A vehicle's deck is held down at four points. At each, an M8 screw passes down through the deck plate and a flat steel tube into a solid bar, and its clamping force would squash the tube. Design the piece that prevents this.

- Tube: 50 mm wide, 15 mm high, 2 mm wall, welded into a frame that is painted afterwards.
- The screw passes at right angles through both wide walls.
- Clamping force 10 kN.
- Plate and bar must both lie flat on the tube.
- The screw needs a normal 9 mm clearance hole.
- It must stay in place when the deck is lifted off.
- Quantity: 400 a year.

A short steel sleeve through the tube carries the clamping force from plate to bar. It is 15 mm long, equal to the tube's height, so both ends finish flush and the neighbours lie flat.

The bore is the 9 mm clearance hole. The outside diameter is the free choice. At 14 mm the section is π/4 × (14² − 9²) = 90 mm², and 10 kN gives 111 MPa, about half the yield stress of S235. At 12 mm it would be 202 MPa, with little left for an overtightened screw.

S235 welds readily to the tube, which keeps the sleeve captive. It is sawn from precision tube that already has both diameters, so cutting to length is the only work before welding. The weld beads are then ground flush with the tube, as plate and bar would otherwise rest on them and not lie flat.

The model, in CadQuery:

```python
"""Deck sleeve."""

import cadquery as cq

CLEAR = {3: 3.4, 4: 4.5, 5: 5.5, 6: 6.6, 8: 9, 10: 11, 12: 13.5}
LOOSE = {5: 7, 6: 8}  # where a bent or large sheet meets a weldment
SLEEVE_D = {6: 12, 8: 14}
SLEEVE_BORE = {6: LOOSE[6], 8: CLEAR[8]}
DECK_TUBE_H = 15
screw = 8
length = DECK_TUBE_H

result = (
    cq.Workplane("XY")
    .circle(SLEEVE_D[screw] / 2)
    .circle(SLEEVE_BORE[screw] / 2)
    .extrude(length)
)
```
